Oil returning to a small hydraulic tank must not splash through the surface and draw in air. This part leads it down from the inlet.

- Inlet: a steel boss with a 22 mm bore. Its lower end is a flat ring 28.7 mm across, 9 mm below the tank's outer top.
- Boss and tube go in together through a 30 mm hole in the roof.
- Lowest oil level: 64 mm below the tank's top. Floor: 196 mm below it.
- The pump's strainer lies 330 mm to one side, 172 mm below the top.
- Flow: up to 27 l/min of hydraulic oil, near zero pressure.
- 2,000 a year.

Stock S235 tube, 25 × 1.5 mm, suits the inlet on both sides. Its 22 mm bore matches the boss, and its outside passes the 30 mm hole with room for the weld on the ring. At 27 l/min the oil moves at 0.00045 / 0.00038 = 1.2 m/s, slow enough not to stir up the tank.

The tube is 135 mm long on its centre line, and the lower end is cut at 45°. The highest point of the mouth is 67 mm below the lowest oil level, so the outlet stays covered when the machine leans or the oil surges. The longest side ends about 40 mm above the floor and any dirt on it.

The slanted mouth is turned away from the strainer, so air in the returning oil has further to go and more time to rise. Sawing makes both cuts. The tube is oiled, not painted, because it lives in oil.

The model, in CadQuery:

```python
"""Drop tube. z = 0 is its upper end, on the boss's ring 9 below the tank's top; z points down and the mouth faces +x."""

import cadquery as cq

DROP_D, DROP_T, DROP_L, DROP_MITRE = 25, 1.5, 135, 45  # the mouth's highest point lies 67 under the lowest oil level; the mouth points away from the strainer


def ring(bore, d, h, z=0):
    return cq.Workplane("XY", origin=(0, 0, z)).circle(d / 2).circle(bore / 2).extrude(h)


above_mitre = (
    cq.Workplane("XY", origin=(0, 0, DROP_L))
    .transformed(rotate=(0, DROP_MITRE, 0))
    .rect(4 * DROP_D, 4 * DROP_D)
    .extrude(2 * DROP_D)
)

result = ring(DROP_D - 2 * DROP_T, DROP_D, DROP_L + DROP_D).cut(above_mitre)
```
